A weighted bar steadies the drone's upper rotor. You are designing its middle piece, which joins the bar's two halves and lets them tilt on the rotor head. One for each craft, 5 a year.

Datum is the point where the mast axis crosses the teeter pin. The head is a 7.4 mm cylinder up the mast axis. The pin, 2 mm by 10 mm, is pressed into it, square to the bar. The bar must tilt freely 15° each way, stop there, and not shift sideways.

Each half is a steel rod with an M2.5 end that starts 5 mm from the datum. A link's ball must sit 6.8 mm along the bar, 8.2 mm to one side and 0.5 mm below the pin; its M1.6 stud has a 2.5 mm thread, and the ball's centre is 2.7 mm from its seat. A second stud, diagonally opposite, balances it.

At 2,100 rpm each half pulls outward with about 9 N.

The yoke is a frame round the head, 19 by 11 by 4.7 mm, milled from 6061 aluminium: light, and strong enough for small threads.

Its window does two jobs. Across the bar it is 7.46 mm, 0.03 mm a side more than the head, so the bar can't shift. Along the bar it is 8.92 mm, so its ends meet the head at 15°; no separate stops are needed.

The 11 mm width puts the stud faces 5.5 mm from the middle, and so the balls at 8.2 mm. The stud holes end 0.55 mm short of the rod's thread.

Beyond the window each end is 5 mm thick, which gives the rod 4.5 mm of M2.5 thread with 1.1 mm of metal above and below it. The side walls are 1.77 mm. At the 2.03 mm pin hole both together keep 9.5 mm², so 9 N gives about 1 MPa.

The hole is a running fit, since the pin is fixed in the head.

The model, in FreeCAD:

```python
"""Yoke. The window's ends meet the head at the end of the teeter."""

from math import cos, radians, sin
import FreeCAD as App
import Part
from FreeCAD import Vector

M25 = 2.5
M16 = 1.6
M16_CORE = 1.25
PIN_SLIP = 2.03
SIDE_PLAY = 0.03
HEAD_D = 7.4
TEETER = 15
YOKE_L = 19
YOKE_W = 11
YOKE_H = 4.7
YOKE_ROUND = 1
WINDOW_ROUND = 2.5
YOKE_WINDOW_L = (HEAD_D + YOKE_H * sin(radians(TEETER))) / cos(radians(TEETER))
BALL_ALONG = 6.8
BALL_DROP = 0.5
STUD_HOLE_L = 3
STUD_PILOT_L = 3.7
LEAD_IN = 0.3


def rounded_block(length, width, radius):
    """A block of the yoke's height, centred, with its upright edges rounded."""
    block = Part.makeBox(length, width, YOKE_H, Vector(-length / 2, -width / 2, -YOKE_H / 2))
    upright = [e for e in block.Edges if e.BoundBox.ZLength > YOKE_H / 2]
    return block.makeFillet(radius, upright)


def bore(piece, d, at, along, depth):
    """A hole of that depth in the piece being built."""
    return piece.cut(Part.makeCylinder(d / 2, depth, at, along))


def lead_in(piece, d, at, along):
    """The chamfer at the mouth of a hole in the piece being built."""
    return piece.cut(Part.makeCone(d / 2 + LEAD_IN, d / 2 - LEAD_IN, 2 * LEAD_IN, at, along))


# mouth and inward direction of each stud hole
YOKE_STUDS = [
    (Vector(side * BALL_ALONG, -side * YOKE_W / 2, -BALL_DROP), Vector(0, side, 0))
    for side in (1, -1)
]


def stud_holes(piece, seats):
    for at, inward in seats:
        piece = bore(piece, M16, at, inward, STUD_HOLE_L)
        piece = bore(piece, M16_CORE, at, inward, STUD_PILOT_L)
    return piece


yoke = rounded_block(YOKE_L, YOKE_W, YOKE_ROUND)
yoke = yoke.cut(rounded_block(YOKE_WINDOW_L, HEAD_D + 2 * SIDE_PLAY, WINDOW_ROUND))
yoke = bore(yoke, PIN_SLIP, Vector(0, -YOKE_W, 0), Vector(0, 1, 0), 2 * YOKE_W)
yoke = lead_in(yoke, PIN_SLIP, Vector(0, YOKE_W / 2, 0), Vector(0, -1, 0))
yoke = bore(yoke, M25, Vector(-YOKE_L, 0, 0), Vector(1, 0, 0), 2 * YOKE_L)  # threads for the rods and the ball studs
yoke = stud_holes(yoke, YOKE_STUDS)

result = yoke
Part.show(result)
```
